Design the top of an outrunner motor's rotor. It joins the magnet ring to the shaft and carries the propeller's adapter. Heights are from the motor's mounting face.

The steel magnet ring is 35 mm outside and 33 mm inside, and ends at 26.5 mm. The shaft's head is 5.02 mm in diameter, from 24 to 37.5 mm, with a flat on its -x side centred at 33.5 mm. The adapter, 18 mm across, sits at 36 mm; its three M2 screws lie on a 12 mm circle, one of them on +x, and reach 3.6 mm below that face. The stationary coils end at 26 mm high and 12.8 mm radius, and their warm air has to get out past this part.

It turns at up to 7,000 rpm and passes on 0.25 N m and 12 N of upward thrust. Runout shakes the whole aircraft. Yearly need: 1,200.

Runout decides the process. The spigot for the ring and the bore for the shaft are turned in one chucking, from 7075-T6; vents and threads follow.

The spigot is 33.08 mm across, a press fit in the ring, and 2.5 mm long. The floor lies at 27 mm, 1 mm above the coils. From a thin rim the top rises as a cone to an 18 mm boss that matches the adapter, so the metal is thickest near the shaft, where the torque passes.

Five 6.5 mm vents let the air out. They nearly fill the 6.7 mm between boss and spigot and leave webs 8 mm wide.

The shaft is pressed into a 9 mm long bore, and an M3 set screw on its flat locks it. That screw enters on -x, midway between two of the adapter's M2 threads.

The part in build123d (millimetres):

```python
"""Bell."""

from math import cos, radians, sin
from build123d import *

MOTOR_D = 35
TUBE_TOP = 24
RING_TOP = 26.5
RING_WALL = 1
BELL_FLOOR, BELL_CONE, BELL_TOP, BOSS_D, SPIGOT_BORE = 27, (27.5, 31.5), 36, 18, 31.4
VENTS, VENT_D, VENT_PCD = 5, 6.5, 24.7
SHAFT_HEAD_D = 5
SET_SCREW_Z = 33.5
ADAPTER_PCD = 12
SPIGOT_PRESS = 0.08


def polar(r, angle):
    return r * cos(radians(angle)), r * sin(radians(angle))


ADAPTER_HOLES = [polar(ADAPTER_PCD / 2, 120 * k) for k in range(3)]
VENT_HOLES = [polar(VENT_PCD / 2, 360 / VENTS * k) for k in range(VENTS)]
LOW = (Align.CENTER, Align.CENTER, Align.MIN)


def half_section(points):
    """The half section of a round piece, from (radius, height)."""
    with BuildSketch(Plane.XZ) as sketch:
        Polygon(*points, align=None)
    return sketch.sketch


r, spigot, boss, bore = MOTOR_D / 2, MOTOR_D / 2 - RING_WALL + SPIGOT_PRESS / 2, BOSS_D / 2, SHAFT_HEAD_D / 2
with BuildPart() as part:
    revolve(half_section([(bore, BELL_FLOOR), (SPIGOT_BORE / 2, BELL_FLOOR), (SPIGOT_BORE / 2, TUBE_TOP), (spigot - 0.3, TUBE_TOP),
                          (spigot, TUBE_TOP + 0.3), (spigot, RING_TOP), (r, RING_TOP), (r, BELL_CONE[0]), (boss, BELL_CONE[1]),
                          (boss, BELL_TOP - 0.3), (boss - 0.3, BELL_TOP), (bore, BELL_TOP)]), Axis.Z)
    with Locations(*[(x, y, BELL_FLOOR) for x, y in VENT_HOLES]):
        Cylinder(VENT_D / 2, BELL_TOP - BELL_FLOOR, align=LOW, mode=Mode.SUBTRACT)
    with Locations(*ADAPTER_HOLES):
        Hole(2 / 2, depth=BELL_TOP + 1)
    with BuildSketch(Plane.YZ):  # set screw
        with Locations((0, SET_SCREW_Z)):
            Circle(3 / 2)
    extrude(amount=-BOSS_D, mode=Mode.SUBTRACT)

result = part.part
```
